The rear end of a small air cylinder needs closing, 2,000 times a year, against 0.6 MPa in service and 1 MPa on test, indoors and dry. With the inner face of a 42 x 1.75 mm retaining ring as datum, the seat is a 42 mm bore that ends 4.05 mm further in at a step to 41.3 mm; a 39 x 1.5 mm O-ring seals it and has to pass the ring's groove on the way in. The piston comes to within 4.25 mm of the datum, and a bolt head 8.85 mm across on its axis to within 3.25 mm.

On test the air pushes outward with 1 × π/4 × 42² = 1,385 N, which the ring carries. The cap only has to bridge the opening, and a plain disc turned from 6061-T6 bar and hard anodised does that.

It is 3.8 mm thick, which leaves 0.25 mm of float before the step and 0.45 mm to the piston. A pocket 11 mm wide and 1.5 mm deep makes room for the bolt head. The 2.3 mm left there is the weakest place: as a disc held at its edge it sees about 1.24 × 1 × 21² / 2.3² = 103 MPa, under half the alloy's yield strength.

The O-ring's groove is 2 mm wide on a 39.6 mm floor. The cord has 1.2 mm of room and is squeezed by a fifth. The lead-in on the inner edge takes only 0.15 mm off the radius, because the step is narrow and the face must still meet it.

The part in FreeCAD (millimetres):

```python
"""Cap. The outer face lies on z = 0."""

import FreeCAD as App
import Part
from FreeCAD import Vector

EDGE = 0.3
RECESS_D = 42
CAP_D, CAP_H, CAP_POCKET_D, CAP_POCKET_DEPTH = RECESS_D - 0.1, 3.8, 11, 1.5
CAP_LEAD, CAP_LEAD_L = 0.15, 0.4  # slim, so that the inner face still meets its step
CAP_GROOVE_D = 39.6
CAP_GROOVE_W = 2

# Lead-in and O-ring groove
profile = [
    (0, 0),
    (CAP_D / 2 - EDGE, 0),
    (CAP_D / 2, EDGE),
    (CAP_D / 2, (CAP_H - CAP_GROOVE_W) / 2),
    (CAP_GROOVE_D / 2, (CAP_H - CAP_GROOVE_W) / 2),
    (CAP_GROOVE_D / 2, (CAP_H + CAP_GROOVE_W) / 2),
    (CAP_D / 2, (CAP_H + CAP_GROOVE_W) / 2),
    (CAP_D / 2, CAP_H - CAP_LEAD_L),
    (CAP_D / 2 - CAP_LEAD, CAP_H),
    (0, CAP_H),
    (0, 0),
]
face = Part.Face(Part.makePolygon([Vector(x, 0, z) for x, z in profile]))
cap = face.revolve(Vector(0, 0, 0), Vector(0, 0, 1), 360)

# Room for the bolt's head
cap = cap.cut(Part.makeCylinder(CAP_POCKET_D / 2, CAP_POCKET_DEPTH, Vector(0, 0, CAP_H - CAP_POCKET_DEPTH)))

result = cap
Part.show(result)
```
